- Job: carry a magnetic chuck or fixtures, with work up to 900 kg, under a grinding wheel that presses with 800 N. Flatness wanted: 0.01 mm over 500.
- Datum: the top of the bed's ways, midway between them (mm). The work surface lies 85 above.
- Ways: a 90° V, 80 wide, 170 in front; a flat, 100 wide, 170 behind. Liners of 1.5 lie between. The bed reaches 1070 to each side; the stroke is ±600.
- The bed's rims, 342 out, rise 35.
- Chuck: 1080 × 500, on M16 T-nuts at ±520 and ±160. Fixtures need 18 mm T-slots, ISO 299.
- A drive rod acts on the right end, 43 below the datum, with up to about 6 kN. Its hydraulic cylinder lies under the table, midway between the ways, with bleed plugs that rise 2 above the datum; a key must reach the one in the cylinder's head from above, through a hole that a G1/2 plug closes.
- Coolant, 40 l/min, must fall into a channel 342 to 420 behind, 25 high, ±835 long.
- Sheet trays, 830 wide, join 880 from the middle and drain inward.
- A switch rail hangs 365 in front.
- 60 a year.

Flatness under a moving load asks for a stiff, stable piece, so the table is grey iron, cast by the full-mould process, stress-relieved, milled and ground on top. The foam pattern leaves open bays without cores.

It is 2000 long. At the stroke's end 1470 still lie on the bed, and the middle is 470 inside its end.

A raised pad of 1100 × 500 has three T-slots at a pitch of 160. Fourteen bays, 34 deep, lighten the underside. They lie between the slots, so none thins a slot's floor, and a spine 48 deep stays under the middle one. Ribs of 20 part the bays. For 60 beyond the pad's ends the table's floor is 1 below the slots' floors, so the cutter runs out and T-nuts go in there.

A rim 58 high keeps the coolant in. Two scuppers of 195 × 30 end 215 from the middle; at full stroke that is 815, still over the channel. Their lips end 6 above it. The sides clear the bed's rims by 6 as well.

The part in FreeCAD (millimetres):

```python
"""Table. z counts from the floor, so the brief's datum lies at z = 825; the wings are the sheet trays."""

import math
import FreeCAD as App
import Part
from FreeCAD import Vector

LEFT = Vector(-1, 0, 0)
BACK = Vector(0, 1, 0)
UP = Vector(0, 0, 1)
DOWN = Vector(0, 0, -1)
SIDES = (-1, 1)
HALF_TURN = App.Placement(Vector(), App.Rotation(UP, 180))
PITCH = {4: 0.7, 5: 0.8, 6: 1, 8: 1.25, 10: 1.5, 12: 1.75, 16: 2, 20: 2.5, 24: 3}
G_HALF = 20.96  # ISO 228 pipe threads
PITCH[G_HALF] = 1.814
STUD = {G_HALF: 14}  # thread length of the plug that closes the bleed access

TABLE_TOP = 910
BED_RIM = 860
WAY_Y, WAY_TOP, VEE_DEPTH, FLAT_WIDTH, LINER = 170, 825, 40, 100, 1.5  # V in front, flat behind
WAY_GAP = 7
WIPER_LIP = 3
WIPER_CLAMP = 2
BED_ENDS = [HALF_TURN, App.Placement()]
TRAY_SHEET = 3
TABLE_HALF, TABLE_SIDE, TABLE_Y, TABLE_RIM, TABLE_FLOOR = 1000, 880, 415, 940, 882
PAD_X, PAD_Y, SLOT_PITCH = 550, 250, 160  # three T-slots 18, ISO 299
SLOT_RUN_OUT, TABLE_BAY, BAY_TOP, TABLE_SPINE = 60, 240, 866, 38  # cross ribs run unbroken from way to way, and a spine under the middle slot
TABLE_SOLE = WAY_TOP + WAY_GAP
SCUPPER_X, SCUPPER_Y, SCUPPER_WALL, SCUPPER_LIP = (20, 215), (360, 390), 10, 856  # two scuppers stay over the channel, and pass 40 l/min from a pool 9 deep

# Tapped holes: mouths, way, diameter, depth, thread depth
BLEED_ACCESS = ([(740, 0, TABLE_FLOOR)], DOWN, G_HALF, TABLE_FLOOR - TABLE_SOLE, STUD[G_HALF] + 2)  # run over the cylinder head, it lets a key into the bleed plug
TABLE_EYE_HOLES = ([(s * 740, t * WAY_Y, TABLE_FLOOR) for s in SIDES for t in SIDES], DOWN, 20, 40, 34)  # for eye bolts

WING_RISE = 0.6
WINGS = [end * App.Placement(Vector(TABLE_SIDE, 0, TABLE_FLOOR), App.Rotation(BACK, -WING_RISE)) for end in BED_ENDS]
WING_SEAL_GAP = 3
WING_SEAL_WIDTH = 16
RAIL_Y = -365
RAIL_TOP = 870

# Screws: diameter, length, grip, way, seats, frames
WING_SCREWS = (8, 16, TRAY_SHEET, DOWN, [(x, y, TRAY_SHEET) for x in (25, 85) for y in (-398, -260, -125, 125, 260, 398)], WINGS)
RAIL_SCREWS = (6, 20, 6, BACK, [(207 * k, RAIL_Y - 6, RAIL_TOP - 11) for k in range(-4, 5)], [App.Placement()])
ROD_BRACKET_SCREWS = (12, 40, 17, LEFT, [(TABLE_HALF + 17, s * y, z) for s in SIDES for y, z in ((30, 848), (78, 862))], [App.Placement()])
WAY_WIPER_SCREWS = (5, 16, WIPER_LIP + WIPER_CLAMP, LEFT,
                    [(TABLE_HALF + WIPER_LIP + WIPER_CLAMP, side * WAY_Y + s * 25, WAY_TOP + 18) for side in SIDES for s in SIDES], BED_ENDS)


def block(x0, x1, y0, y1, z0, z1):
    return Part.makeBox(abs(x1 - x0), abs(y1 - y0), abs(z1 - z0), Vector(min(x0, x1), min(y0, y1), min(z0, z1)))


def placed(shape, frame):
    return shape.transformed(frame.toMatrix())


def outline(points, radii):
    """A face through points, with its corners rounded to radii."""
    corners = []
    for i, (p, radius) in enumerate(zip(points, radii)):
        if not radius:
            corners.append((p, None, p))
            continue
        a = (points[i - 1] - p).normalize()
        b = (points[(i + 1) % len(points)] - p).normalize()
        half = a.getAngle(b) / 2
        reach = radius / math.tan(half)
        middle = p + (a + b).normalize() * (radius / math.sin(half) - radius)
        corners.append((p + a * reach, middle, p + b * reach))
    edges = []
    for i, (first, middle, last) in enumerate(corners):
        if middle is not None:
            edges.append(Part.Arc(first, middle, last).toShape())
        edges.append(Part.LineSegment(last, corners[(i + 1) % len(corners)][0]).toShape())
    return Part.Face(Part.Wire(edges))


def oblong(u0, u1, v0, v1, radius=0):
    return [(u0, v0, radius), (u1, v0, radius), (u1, v1, radius), (u0, v1, radius)]


def both_sides(half):
    """Closes half a section by its mirror image."""
    return half + [(-c[0], *c[1:]) for c in reversed(half)]


def prism(axis, corners, start, end):
    """Extrudes a section of corners (u, v) or (u, v, radius) along "X" (corners are y, z) or "Z" (x, y)."""
    if axis == "X":
        points = [Vector(start, c[0], c[1]) for c in corners]
        way = Vector(end - start, 0, 0)
    else:
        points = [Vector(c[0], c[1], start) for c in corners]
        way = Vector(0, 0, end - start)
    radii = [c[2] if len(c) == 3 else 0 for c in corners]
    return outline(points, radii).extrude(way)


def tap_holes(d, length, grip, way, seats, frames):
    """Tapped 2 pitches past the screw's tip, and drilled 2 pitches further."""
    pitch = PITCH[d]
    tip = length + 2 * pitch
    holes = []
    for frame in frames:
        into = frame.Rotation.multVec(way)
        for seat in seats:
            at = frame.multVec(Vector(*seat))
            holes.append(Part.makeCylinder(d / 2, tip - grip, at + into * grip, into))
            holes.append(Part.makeCylinder((d - pitch) / 2, 2 * pitch, at + into * tip, into))
    return holes


def drill(mouths, way, d, depth, thread):
    holes = []
    for mouth in mouths:
        at = Vector(*mouth)
        holes.append(Part.makeCylinder(d / 2, thread, at, way))
        holes.append(Part.makeCylinder((d - PITCH[d]) / 2, depth - thread, at + way * thread, way))
    return holes


def vee_runner(u, top):
    """The rib that rides in the bed's V on its liners."""
    apex = top - VEE_DEPTH + LINER * math.sqrt(2)
    return [(u + a, b) for a, b in both_sides([(5, apex + 5), (top + WAY_GAP - apex, top + WAY_GAP)])]


def core_box(x0, x1, y0, y1, z0, z1, radius):
    core = block(x0, x1, y0, y1, z0, z1)
    return core.makeFillet(radius, core.Edges)


T_SLOTS = [[(k * SLOT_PITCH + y, TABLE_TOP + z) for y, z in both_sides([(9, 0), (9, -18), (15.5, -18), (15.5, -30)])] for k in (-1, 0, 1)]  # T-slot 18, ISO 299
RAIL_LIP = RAIL_TOP - 24
TABLE_TAPPED = (WING_SCREWS, RAIL_SCREWS, ROD_BRACKET_SCREWS, WAY_WIPER_SCREWS)


def table_casting():
    table = prism("X", both_sides([(PAD_Y, TABLE_SOLE), (PAD_Y + 30, BED_RIM + 6, 10), (-RAIL_Y, BED_RIM + 6), (-RAIL_Y, RAIL_TOP + 1), (TABLE_Y - 20, RAIL_TOP + 1), (TABLE_Y, TABLE_FLOOR),
                                   (TABLE_Y, TABLE_RIM), (TABLE_Y - 14, TABLE_RIM), (TABLE_Y - 16, TABLE_FLOOR, 8)]), -TABLE_HALF, TABLE_HALF)
    table = table.cut(prism("Z", oblong(-PAD_X - SLOT_RUN_OUT, PAD_X + SLOT_RUN_OUT, -PAD_Y, PAD_Y, 20), TABLE_FLOOR - 3, TABLE_FLOOR))  # the slots run out here
    (near, far), (front, back) = SCUPPER_X, SCUPPER_Y
    table = table.multiFuse([
        block(-PAD_X, PAD_X, -PAD_Y, PAD_Y, TABLE_FLOOR - 3, TABLE_TOP),
        prism("X", vee_runner(-WAY_Y, WAY_TOP), -TABLE_HALF, TABLE_HALF),
        block(-TABLE_HALF, TABLE_HALF, WAY_Y - FLAT_WIDTH / 2, WAY_Y + FLAT_WIDTH / 2, WAY_TOP + LINER, TABLE_SOLE),
        block(-TABLE_SIDE, TABLE_SIDE, RAIL_Y, RAIL_Y + 15, RAIL_LIP, RAIL_TOP),
        prism("Z", oblong(-far - SCUPPER_WALL, far + SCUPPER_WALL, front - SCUPPER_WALL, back + SCUPPER_WALL, 2 * SCUPPER_WALL), SCUPPER_LIP, TABLE_FLOOR - 4),  # the scuppers' drip lip
    ]).removeSplitter()

    hollows = []
    for s in SIDES:
        hollows.append(prism("Z", oblong(*sorted((s * near, s * far)), front, back, SCUPPER_WALL), SCUPPER_LIP, TABLE_FLOOR))
        for k in range(-3, 4):  # bays between the ribs
            hollows.append(core_box((k - 0.5) * TABLE_BAY + 10, (k + 0.5) * TABLE_BAY - 10, s * TABLE_SPINE, s * 108, TABLE_SOLE - 10, BAY_TOP, 8))
    table = table.cut(hollows)

    wing_seats = []
    for end in BED_ENDS:  # the wings' seats, milled to their rise, with bosses for the outer screws
        wing_seats.append(placed(block(TABLE_SIDE, TABLE_HALF, -TABLE_Y, TABLE_Y, TABLE_FLOOR, TABLE_FLOOR + 5), end))
        for s in SIDES:
            wing_seats.append(placed(block(TABLE_SIDE + 10, TABLE_HALF, -s * RAIL_Y, s * (TABLE_Y - 5), BED_RIM, TABLE_FLOOR), end))
    table = table.multiFuse(wing_seats).removeSplitter()
    table = table.cut([placed(block(0, 130, -TABLE_Y, TABLE_Y, 0, 80), wing) for wing in WINGS])
    return table.removeSplitter()


table = table_casting()
table = table.cut([prism("X", t_slot, -PAD_X, PAD_X) for t_slot in T_SLOTS])
wing_seal_groove = block(-WING_SEAL_GAP, WING_SEAL_WIDTH - WING_SEAL_GAP, -TABLE_Y, TABLE_Y, -WING_SEAL_GAP, 80)
table = table.cut([placed(wing_seal_groove, wing) for wing in WINGS])
table = table.cut(drill(*TABLE_EYE_HOLES) + drill(*BLEED_ACCESS))
for screws in TABLE_TAPPED:
    table = table.cut(tap_holes(*screws))

result = table.removeSplitter()
Part.show(result)
```
